- Between the two brush halves at the nose of a pool robot, something must hold the inner ends of both brush shafts.
- Datum: floor on the centre line, y rearward, z up, mm.
- Shafts: coaxial along x at y −188.6, z 46.9. Their 6 mm journals run from x ±1 to ±10, at 121 rpm.
- Brush cores face each other at x ±2.5. Each has a recess about 17 across that reaches to x ±10.
- Hull: flat underside at z 14, with holes for 3.5 screws at (±9, −122). Its front wall rises from y −137.8 at z 14 to y −138.5 at z 49.
- Stay at least 6 above the floor.
- Load: 40 N upward when the robot is put down on its nose.
- Gritty, chlorinated water without grease. One per robot, 20,000 a year.

Only 5 mm separates the cores, so the support is a 3 mm plate on edge, with 1 mm of air on each side. On edge it is stiff where the load comes: 40 N acts about 67 mm ahead of the screws, in the plane of the plate.

The bearing length is found inside the cores. A boss on each side, 12.6 mm across, reaches to x 9.5 in the recess and gives each journal 8.5 mm in a bore that widens outward from 6.2 to 6.4 mm, for draft. Moulded acetal serves as the bearing itself, with water as the lubricant.

The plate's rear edge follows the hull's front wall at about 0.2 mm, so a knock from ahead is passed to the wall.

A foot 29 mm wide lies under the belly. Its two screw slots open sideways, along the mould's draw, so the tool needs no slides. The lowest edge is at z 8.

CAD program (CadQuery, mm):

```python
"""Centre support. Carries the inner ends of both brush shafts. Its coordinates are the robot's y, z and x.."""

import math
import cadquery as cq

SIDES = (1, -1)  # left, right
FINE_DRAFT = 0.6
WALL = 3
CLEAR = {2.5: 2.9, 2.9: 3.3, 3: 3.4, 3.5: 3.9, 4.2: 4.6}
FRONT_Y = -153
FRONT_R = 76
MODULE = 2
RING_TEETH = 58
PINION_TEETH = 12
MESH = MODULE * (RING_TEETH - PINION_TEETH) / 2
BRUSH_DIP = 39.2  # its axis lies this far below straight ahead, seen from the front axle; the floor bends each passing fin
BRUSH_Y, BRUSH_Z = FRONT_Y - MESH * math.cos(math.radians(BRUSH_DIP)), FRONT_R - MESH * math.sin(math.radians(BRUSH_DIP))
JOURNAL_D = 6
JOURNAL_L = 9
BRUSH_SHAFT_X = 1
SUPPORT_T, SUPPORT_SCREWS = 3, ((9, -122), (-9, -122))
BELLY_Z = 14
HOOD_Y = -139.5


def screw_slot(u, v, way, width):
    """A slot for a screw at u, v that opens along v."""
    return (
        cq.Workplane("XZ", origin=(0, BELLY_Z + 1, 0))
        .polyline([
            (u - width / 2, v - way * width / 2),
            (u + width / 2, v - way * width / 2),
            (u + width / 2 + 0.2, v + way * 10),
            (u - width / 2 - 0.2, v + way * 10),
        ])
        .close()
        .extrude(WALL + 2)
        .edges("|Y")
        .edges("<Z" if way > 0 else ">Z")
        .fillet(width / 2 - 0.1)
    )


foot_y, foot_z, axis = SUPPORT_SCREWS[0][1], BELLY_Z - WALL, (BRUSH_Y, BRUSH_Z)
plate = [
    (BRUSH_Y - 11, BRUSH_Z - 9),
    (HOOD_Y - 6, foot_z - 3),
    (foot_y + 10, foot_z - 3),
    (foot_y + 10, BELLY_Z),
    (HOOD_Y + 1.5, BELLY_Z),
    (HOOD_Y + 0.8, BRUSH_Z + 2),
    (BRUSH_Y - 11, BRUSH_Z + 13),
]
support = (
    cq.Workplane("XY", origin=(0, 0, -SUPPORT_T / 2))
    .polyline(plate)
    .close()
    .extrude(SUPPORT_T)
    .edges("|Z and <X")
    .fillet(9)
    .edges(cq.selectors.NearestToPointSelector((*plate[1], 0)))
    .fillet(8)
    .edges(cq.selectors.NearestToPointSelector((*plate[2], 0)))
    .fillet(2)
)

for s in SIDES:
    boss = (
        cq.Workplane("XY")
        .center(*axis)
        .circle(12.6 / 2)
        .extrude(s * (BRUSH_SHAFT_X + JOURNAL_L - 0.5), taper=FINE_DRAFT)
    )
    foot = (
        cq.Workplane("XY")
        .center(foot_y, foot_z + WALL / 2 - 0.05)
        .rect(19, WALL + 0.1)
        .extrude(s * 14.5, taper=FINE_DRAFT)
    )
    support = support.union(boss).union(foot)

for x, y in SUPPORT_SCREWS:
    support = support.cut(screw_slot(y, x, math.copysign(1, x), CLEAR[3.5]))

for s in SIDES:
    bore = (
        cq.Workplane("XY")
        .center(*axis)
        .circle((JOURNAL_D + 0.2) / 2)
        .extrude(s * 12, taper=-FINE_DRAFT)
    )
    support = support.cut(bore)

result = support
```
